This part joins a vehicle's driven wheel to its vertical guides. Datum: the wheel's axis, in the plane of the reducer's mounting flange.

- Reducer, inboard: 64 mm spigot, flange 72 mm square, four M5 threads on an 85 mm circle at 45 degrees.
- Four linear bearing blocks, outboard: centred 100 mm to each side, 73 and 173 mm up. Each is 50 x 44 mm with M5 threads on 36 x 34 mm.
- The 150 mm tyre's inner face is 17 mm outboard, its middle 42 mm.
- The vehicle's floor plate has its top 35 mm up, with a well 158 mm wide for the drive. Everything here moves 10 mm up and down. Above the floor plate there is room 135 mm to each side.

The tyre brings up to 533 N upward and 267 N sideways at the ground. Sixty a year.

Reducer and blocks bolt to opposite faces of one flat plate, so a T-shaped plate is the shortest link. Its stem, 84 mm wide, passes through the well. Its head, 254 mm wide, carries the blocks. The head starts 48 mm up, so 3 mm still remain over the floor plate when the wheel drops 10.

The thickness is 9.53 mm, which leaves 7 mm to the tyre. Beside the bore the reducer's flange backs the plate. Elsewhere the weakest section crosses the reducer's upper screws, where about 51 mm of width remains: 770 mm³. The upward load gives 533 x 37 = 20 N·m and the sideways one 267 x 105 = 28 N·m, together 62 MPa. That is easy for 6061-T6, at a third of steel's weight. A 130 x 80 mm window between the blocks saves another 0.26 kg.

A laser cuts the outline. The 64 mm seat and all screw holes are then machined in one set-up, which keeps their places true to each other. The plate's two faces keep the axle square to the guides, so they must be flat and parallel. It is anodised with the seat masked.

The part in FreeCAD (millimetres):

```python
"""Wheel plate. The origin is on the wheel's axis, in the outboard face; y runs up, and z inboard to the reducer's flange."""

import math
import FreeCAD as App
import Part
from FreeCAD import Vector

WHEEL_PLATE_T = 9.53
CLEAR = {3: 3.4, 4: 4.5, 5: 5.5, 6: 6.6, 8: 9}  # clearance holes by thread
FRAME_Z0 = 110
WHEEL_D = 150
WHEEL_Z = WHEEL_D / 2
FLANGE_SPIGOT = 64
FLANGE_PCD = 85
TRAVEL = 10
GUIDE_SPAN = 200
BUFFER_T = 6
BLOCK_W = 50
BLOCK_L = 44
BLOCK_HOLES = (36, 34)
BLOCK_SPAN = 100
BLOCK_Z = FRAME_Z0 + BUFFER_T + TRAVEL + BLOCK_L / 2
BLOCK_ROWS = (BLOCK_Z, BLOCK_Z + BLOCK_SPAN)


def holes(points, d):
    return [Part.makeCylinder(d / 2, WHEEL_PLATE_T + 2, Vector(px, py, -1)) for px, py in points]


def round_corners(solid, r):
    return solid.makeFillet(r, [e for e in solid.Edges if e.BoundBox.ZLength > WHEEL_PLATE_T / 2])


def grid(w, h, at=(0, 0)):
    return [(at[0] + i * w / 2, at[1] + j * h / 2) for i in (-1, 1) for j in (-1, 1)]


def ring_of(d, count, start=0):
    return [(d / 2 * math.cos(a), d / 2 * math.sin(a)) for k in range(count) for a in [math.radians(start + k * 360 / count)]]


def sides(x, ys):
    return [(s * x, y) for s in (-1, 1) for y in ys]


FLANGE_BOLTS = ring_of(FLANGE_PCD, 4, 45)
BLOCK_BOLTS = [p for y, z in sides(GUIDE_SPAN / 2, BLOCK_ROWS) for p in grid(*BLOCK_HOLES, (y, z - WHEEL_Z))]

x, y0, y1, stem = (GUIDE_SPAN + BLOCK_W) / 2 + 2, BLOCK_ROWS[0] - WHEEL_Z - 25, BLOCK_ROWS[1] - WHEEL_Z + 25, 42
points = [(stem, -stem), (stem, y0), (x, y0), (x, y1), (-x, y1), (-x, y0), (-stem, y0), (-stem, -stem)]
outline = Part.makePolygon([Vector(px, py, 0) for px, py in points + points[:1]])
part = round_corners(Part.Face(outline).extrude(Vector(0, 0, WHEEL_PLATE_T)), 8)

window = Part.makeBox(130, 80, WHEEL_PLATE_T + 2, Vector(-65, (y0 + y1) / 2 + 10 - 40, -1))
part = part.cut(round_corners(window, 20))

part = part.cut(holes([(0, 0)], FLANGE_SPIGOT)[0])  # H7, centres the reducer
rim = [
    e for e in part.Edges
    if isinstance(e.Curve, Part.Circle)
    and abs(e.Curve.Radius - FLANGE_SPIGOT / 2) < 1e-6
    and e.CenterOfMass.z > WHEEL_PLATE_T / 2
]
part = part.makeChamfer(0.5, rim)
part = part.cut(Part.makeCompound(holes(FLANGE_BOLTS + BLOCK_BOLTS, CLEAR[5])))

result = part
Part.show(result)
```
